- Carries two swinging buckets on four pivot pins and joins them to a central hub. Datum: rotor axis, pin height z = 0.
- Pins: axes along x at y = ±71.5. Shanks 11.545 mm across, 16 mm long, start at x = ±82 and must not rock. Behind each: a 14 mm washer and an M6 screw.
- Below: hub top, 41 mm across and 31 mm over its flats, its face at z = −6.
- Above: handle flange, 45 mm across, 31 mm over its flats and 3 mm thick, its underside at z = 8, with an 11.98 mm centring spigot. Four M3 screws at (±12, ±11.5) run from handle to hub.
- The buckets' latches swing to |y| = 16.7 near x = 0; bucket ends reach |x| = 81.3.
- Load: 8.3 kN outward along y on each pin, 4 mm inboard of |x| = 82, for 50,000 runs at 4,400 rpm.
- Chamber: 320 mm across. Washed, and autoclaved at 121 °C.
- 1,500 a year.

Opposite pins pull against each other, so each pair shares one arm and a single beam joins the two arms: an H. I mill it from 7075-T7351 plate, with 12 mm radii at the arm roots, then balance and anodise it.

The beam is 31 mm wide at the hub, 1.2 mm clear of the latches, and 22 mm high. The handle sinks 3 mm into it and the hub 5 mm, which leaves 14 mm clamped between them.

The outer edge is an arc, so the arm is deepest in the middle, where its own centrifugal pull bends it most. Just inboard of the pins it is 24.5 mm deep and sees about 77 MPa. Pads raise the tips to 23.6 mm round the bores. Across a bore the stress is still about 185 MPa, over two fifths of yield, so a spin test must confirm the life.

The bores are 11.5 mm for a 0.045 mm press fit. That leaves about 200 MPa of standing tension round each bore, part of it across the plate's thickness, where T6 can crack by stress corrosion from about 50 MPa. In a rotor that is washed and autoclaved this is a hazard, so the plate is T7351, which stands about 300 MPa that way. That temper yields lower, at about 430 MPa, so the spin test must be run on it.

The part in build123d (millimetres):

```python
"""Yoke, milled from 7075-T7351 plate; T6 could crack by stress corrosion round the pressed-in pins."""

from math import hypot
from build123d import *

PIN_Z, PIN_Y = 62, 71.5
YOKE_T, YOKE_X, YOKE_Y = 22, 117, 81.5
ARM_X, TIP_X, ROOT_R, TIP_R = 82, 97.5, 12, 1
BEAM_Y, BEAM_X, WAIST_Y, WAIST_X, BLEND_R = 15.5, 33.5, 12.5, 51, 20
PAD_Y, PAD_H = 60.5, 0.8
RECESS_D, RECESS_X = 15, 98
SEAT_PLAY = 0.3
QUARTERS = [(1, 1), (-1, 1), (-1, -1), (1, -1)]
HANDLE_BOLTS = [(sx * 12, sy * 11.5) for sx, sy in QUARTERS]
M3_CLEAR = 3.4
SEAT_D = 11.5
SEAT_EDGE = 0.2
SHANK_L = RECESS_X - ARM_X
RING_H = 8
HUB_TOP_D = 41
HUB_H = 48
HUB_SINK = RING_H + HUB_H - PIN_Z + YOKE_T / 2
BASE_D = 45
BASE_T = 3
SPIGOT_D = 12
EDGE = 0.5
UP = (Align.CENTER, Align.CENTER, Align.MIN)


def corners(sketch, x, y):
    """The vertices of a sketch at (+-x, +-y)."""
    return sketch.vertices().filter_by(lambda v: hypot(abs(v.X) - x, abs(v.Y) - y) < 0.01)


def turned(outside, inside=None):
    """A body of revolution about Z; solid to the axis unless it has an inside."""
    with BuildPart() as body:
        with BuildSketch(Plane.XZ):
            Polygon(*outside, *(inside or [(0, outside[-1][1]), (0, outside[0][1])]), align=None)
        revolve(axis=Axis.Z)
    return body.part


def yoke_outline():
    with BuildSketch() as plan:
        with BuildLine():
            edge = [(TIP_X, YOKE_Y), (ARM_X, YOKE_Y), (ARM_X, WAIST_Y), (WAIST_X, WAIST_Y), (BEAM_X, BEAM_Y)]
            Polyline(*edge, *[(-x, y) for x, y in reversed(edge)])
            mirror(about=Plane.XZ)
            for side in (1, -1):
                ThreePointArc((side * TIP_X, -YOKE_Y), (side * YOKE_X, 0), (side * TIP_X, YOKE_Y))
        make_face()
        fillet(corners(plan, ARM_X, WAIST_Y), ROOT_R)
        fillet(corners(plan, WAIST_X, WAIST_Y), BLEND_R)
        fillet(corners(plan, ARM_X, YOKE_Y) + corners(plan, TIP_X, YOKE_Y), TIP_R)
    return plan.sketch


with BuildPart() as yoke:
    extrude(yoke_outline(), amount=YOKE_T / 2 + PAD_H, both=True)
    with Locations((0, 0, YOKE_T / 2 + PAD_H), (0, 0, -YOKE_T / 2 - PAD_H)):
        Box(3 * YOKE_X, 2 * PAD_Y, 2 * PAD_H, mode=Mode.SUBTRACT)
    with Locations((0, 0, YOKE_T / 2 - BASE_T)):
        Cylinder((BASE_D + SEAT_PLAY) / 2, BASE_T, align=UP, mode=Mode.SUBTRACT)
        CounterSinkHole(SPIGOT_D / 2, SPIGOT_D / 2 + EDGE, counter_sink_angle=90)
    with Locations((0, 0, -YOKE_T / 2)):
        Cylinder((HUB_TOP_D + SEAT_PLAY) / 2, HUB_SINK, align=UP, mode=Mode.SUBTRACT)
    with Locations(*HANDLE_BOLTS):
        Hole(M3_CLEAR / 2)
    for side in (1, -1):
        with Locations(*[Plane((side * RECESS_X, y, 0), z_dir=(side, 0, 0)) for y in (PIN_Y, -PIN_Y)]):
            Cylinder(RECESS_D / 2, YOKE_X - RECESS_X, align=UP, mode=Mode.SUBTRACT)
            add(turned([(SEAT_D / 2 + SEAT_EDGE, -SHANK_L), (SEAT_D / 2, SEAT_EDGE - SHANK_L), (SEAT_D / 2, 0)]), mode=Mode.SUBTRACT)

result = yoke.part
```
